Water enters a pool cleaner's basket from below through a raised mouth, and this part must let 15 m³/h in but keep leaves and sand from falling back when the pump stops. The mouth is level, 149 mm wide and 30.5 mm from front to rear, in a plastic top 2.2 mm thick. Four holes of 4.1 mm lie 4 mm ahead of its front edge, 20 and 60 mm to each side of the middle. Only the stream moves the part, thousands of times over its life, in chlorinated water. Production is 150,000 a year.

A hinged plate would need a pin that sand can jam, so the flap is a single sheet of EPDM that bends along its front edge. EPDM resists chlorine and stays supple. It is slightly denser than water, so it sinks shut when the flow stops.

The sheet is 1.5 mm thick and 157 x 43 mm. It laps the mouth by 4 mm at the sides and 3.5 mm behind, so it cannot be sucked or pushed through. At 15 m³/h the stream passes the open mouth at about 0.9 m/s and lifts it.

Four 4 mm pegs, moulded on, pull through the holes and snap behind the top with 5.6 mm heads. Their tips taper to 2.6 mm to start by hand. A peg that ended there would be too short to pull: the taper fills the 4.1 mm hole 1.7 mm from its tip, so in a top 2.2 mm thick nothing would come out below to take hold of. Each peg therefore has a tail 2.6 mm thick and 12 mm long beyond its tip. It hangs 11.5 mm out of the hole when the taper starts to bind, and is cut off once the head has snapped. No screws or glue are needed, and the soft heads strip out of a simple mould.

The model, in FreeCAD:

```python
"""Inlet flap, as it lies shut, its pegs' tails not yet cut off. x runs across from the middle, y rearward, z up; the mouth's front edge is at y = 135.5, and the top that the flap lies on at z = 70."""

import math
import FreeCAD as App
import Part
from FreeCAD import Vector

INLET_X = 75
INLET_Y = (129, 165)
FLAP_T = 1.5
PEG_D = 4
PEG_TAIL = 12  # beyond a peg's tip, to pull it by
CHIMNEY_TOP, CHIMNEY_MOUTH, INLET_PEGS = 70, (INLET_X - 0.5, 135.5, INLET_Y[1] + 1), [(x, 131.5) for x in (-60, -20, 20, 60)]


def oblong(x0, x1, y0, y1, z0, z1, r):
    """A plate with its upright edges rounded."""
    box = Part.makeBox(x1 - x0, y1 - y0, z1 - z0, Vector(x0, y0, z0))
    upright = [e for e in box.Edges if e.BoundBox.ZLength > (z1 - z0) / 2]
    return box.makeFillet(r, upright)


def flap_peg(z0, z1):
    """A pull-through peg that stands on z0 and snaps behind a wall at z1; then its tail is cut off."""
    r, way = PEG_D / 2, math.copysign(1, z1 - z0)
    axis = Vector(0, 0, way)
    shank = Part.makeCylinder(r, abs(z1 - z0) + 0.5, Vector(0, 0, z0 - 0.5 * way), axis)
    rim = Part.makeCylinder(r + 0.8, 0.6, Vector(0, 0, z1), axis)
    tip = Part.makeCone(r + 0.8, r - 0.7, 3.4, Vector(0, 0, z1 + 0.6 * way), axis)
    tail = Part.makeCylinder(r - 0.7, PEG_TAIL, Vector(0, 0, z1 + 4 * way), axis)
    return shank.multiFuse([rim, tip, tail])


half, _, rear = CHIMNEY_MOUTH
flap = oblong(-half - 4, half + 4, INLET_PEGS[0][1] - 5, rear + 3.5, CHIMNEY_TOP, CHIMNEY_TOP + FLAP_T, 3)
peg = flap_peg(CHIMNEY_TOP, CHIMNEY_TOP - 2.2)
flap = flap.multiFuse([peg.translated(Vector(x, y, 0)) for x, y in INLET_PEGS]).removeSplitter()

result = flap
Part.show(result)
```
